Two upright plates, inner faces 208 mm apart, carry everything in a 96 kg unmanned helicopter. One pattern should serve both sides; 20 a year.

Positions are x/z in mm: z up the mast's axis from the floor, x aft of that axis and square to it. The helicopter stands 2.5° nose up, so the floor is not parallel to x.

- Cross members, M6: 314/802, 314/948, ±52.5/787, 165/787, 275/787, -382/727, -250/727, -380/470, -240/470, -660/680, -520/680, -155/393, -153/410, -153/426
- Skin post, M6: -461/718
- Gearbox: M6 at ±62/893, ±62/912; 4 mm dowels at ±62/902.5
- Landing-gear feet, M6: -527/313, -499/313; 18.5/336.7, 46.5/336.7. Each pair takes 2.4 kN.
- Pump and regulator, M4: -200/730, -140/730, -330/688, -270/688
- Cross webs, M4: -462/510, -462/565, -462/620, -158/559, -158/614, -158/669, -111/402.5, -72/380, -33/357.5
- Passing through: engine (x -425 to -256, z 497 to 633), batteries (x ±75, z 795 to 857), hoses -200/669, 116/866, wires 120/833, -125/812

One flat plate can hold all these points in true position, so the frame is laser-cut from 3 mm 7075-T6 and needs no bending. Every hole goes straight through, so the same blank serves port and starboard, with a few holes left empty on each side.

The hardest-worked holes are at the landing-gear feet: 2.4 kN on two M6 screws presses 1,200 / (6 × 3) = 67 MPa on the plate, which is low for this alloy.

The outline follows the points, with a leg down to each gear foot and corners rounded at 8 mm. Five of the seven windows let engine, batteries, hoses and wires through; the other two save weight. Their corners have a 10 mm radius, so that cracks have no sharp place to start.

Screw holes have clearance. The gearbox is placed by its two dowels, whose holes are drilled in a jig and reamed together with the gearbox case.

CAD program (CadQuery, mm):

```python
"""Side frame, drawn flat: x runs aft from the mast, y up it from the floor (z in the list of positions), and the thickness lies along z."""

import cadquery as cq

NOSE_UP = 2.5
DRIVE_Z = 875
ENGINE_Z = 565
ARCH_Z = 285
ARCH_X = (-501, 45)
SADDLE_BOLT_X = 14
SADDLE_BOLT_Z = 50
POD_END = 322
HOOD_SCREW = (-461, 718)
FRAME_T = 3
BAR = 16
BULKHEAD_BARS = [(POD_END - BAR / 2, DRIVE_Z + z) for z in (-73, 73)]
BLOWER_BOLT = 52.5
PAYLOAD_BARS = [(-BLOWER_BOLT, 787), (BLOWER_BOLT, 787)]
REAR_TANK_BARS = [(165, 787), (275, 787)]
STRUT_BAR = (-153, 418)
STRUT_BAR_BOLT = 8
BELLY_BAR = (-155, 393)
FRONT_TANK_BARS = [(-382, 727), (-250, 727)]
ENGINE_BARS = [(-380, 470), (-240, 470)]
TRAY_BARS = [(-660, 680), (-520, 680)]
BARS = BULKHEAD_BARS + PAYLOAD_BARS + REAR_TANK_BARS + FRONT_TANK_BARS + ENGINE_BARS + TRAY_BARS + [BELLY_BAR]
FRAME_OUTLINE = [(322, 778), (322, 958), (110, 958), (80, 922), (-250, 922), (-480, 750), (-673, 695), (-673, 665), (-555, 430), (-542, 301), (-482, 301), (-405, 374),
                 (-138, 383), (-40, 324), (66, 324), (62, 348), (24, 380), (-28, 390), (-186, 480), (-146, 505), (-146, 660), (-118, 727), (-62, 766), (0, 778)]
FRAME_WINDOWS = [[(105, 815), (135, 815), (135, 880), (105, 880)], [(-86, 794), (86, 794), (86, 872), (-86, 872)],
                 [(-240, 752), (-142, 752), (-104, 795), (-104, 895), (-240, 895)], [(-432, 752), (-266, 752), (-266, 878)],
                 [(-448, 492), (-248, 492), (-248, 656), (-448, 656)], [(-222, 500), (-174, 535), (-174, 700), (-222, 700)],
                 [(-628, 654), (-540, 475), (-476, 475), (-476, 654)]]
REGULATOR_AT, PUMP_AT, UNIT_BOLTS = (-300, 688), (-170, 730), 60  # the regulator inside the port frame; the pump outside the starboard one, away from the engine
FRAME_WEB, LEG_WEB = (190, 155, 55), (130, 80, 45)  # length, opening, pitch of the screws
WEBS = [("Frame web", (-462, ENGINE_Z), 90), ("Frame web", (-158, 614), -90), ("Leg web", (-72, 380), 210)]  # the middle screw, and the way that the flanges point
CASE_BOLTS, CASE_DOWELS = [(x, z) for x in (-62, 62) for z in (18, 37)], [(x, 27.5) for x in (-62, 62)]
CLEAR = {3: 3.4, 4: 4.5, 5: 5.5, 6: 6.6, 8: 9, 10: 11}


def plate(points, r):
    """A polygon with its corners rounded, as thick as the frame."""
    return cq.Workplane("XY").polyline(points).close().extrude(FRAME_T).edges("|Z").fillet(r)


def arch_centres():
    """Where the two cross tubes pass under the airframe."""
    tilt = cq.Location((0, 0, 0), (0, 1, 0), -NOSE_UP)
    return [(tilt * cq.Location((x, 0, ARCH_Z))).toTuple()[0] for x in ARCH_X]


def saddle_bolts():
    return [(c[0] + x, c[2] + SADDLE_BOLT_Z) for c in arch_centres() for x in (-SADDLE_BOLT_X, SADDLE_BOLT_X)]


def gearbox_bolts():
    return [(x, DRIVE_Z + z) for x, z in CASE_BOLTS]


def gearbox_dowels():
    return [(x, DRIVE_Z + z) for x, z in CASE_DOWELS]


def strut_bar_bolts():
    return [(STRUT_BAR[0], STRUT_BAR[1] + z) for z in (-STRUT_BAR_BOLT, STRUT_BAR_BOLT)]


def unit_bolts(at):
    return [(at[0] + x, at[1]) for x in (-UNIT_BOLTS / 2, UNIT_BOLTS / 2)]


def web_bolts(piece, at, turn):
    pitch = (LEG_WEB if piece == "Leg web" else FRAME_WEB)[2]
    place = cq.Location((at[0], 0, at[1]), (0, 1, 0), turn)
    spots = [(place * cq.Location((x, 0, 0))).toTuple()[0] for x in (-pitch, 0, pitch)]
    return [(p[0], p[2]) for p in spots]


frame = plate(FRAME_OUTLINE, 8)
for window in FRAME_WINDOWS:
    frame = frame.cut(plate(window, 10))

frame = (
    frame
    .pushPoints([*BARS, *saddle_bolts(), *gearbox_bolts(), *strut_bar_bolts(), HOOD_SCREW])
    .circle(CLEAR[6] / 2).cutThruAll()
    .pushPoints([*unit_bolts(REGULATOR_AT), *unit_bolts(PUMP_AT), *(at for web in WEBS for at in web_bolts(*web))])
    .circle(CLEAR[4] / 2).cutThruAll()
    .pushPoints(gearbox_dowels())
    .circle(4 / 2).cutThruAll()
)

result = frame
```
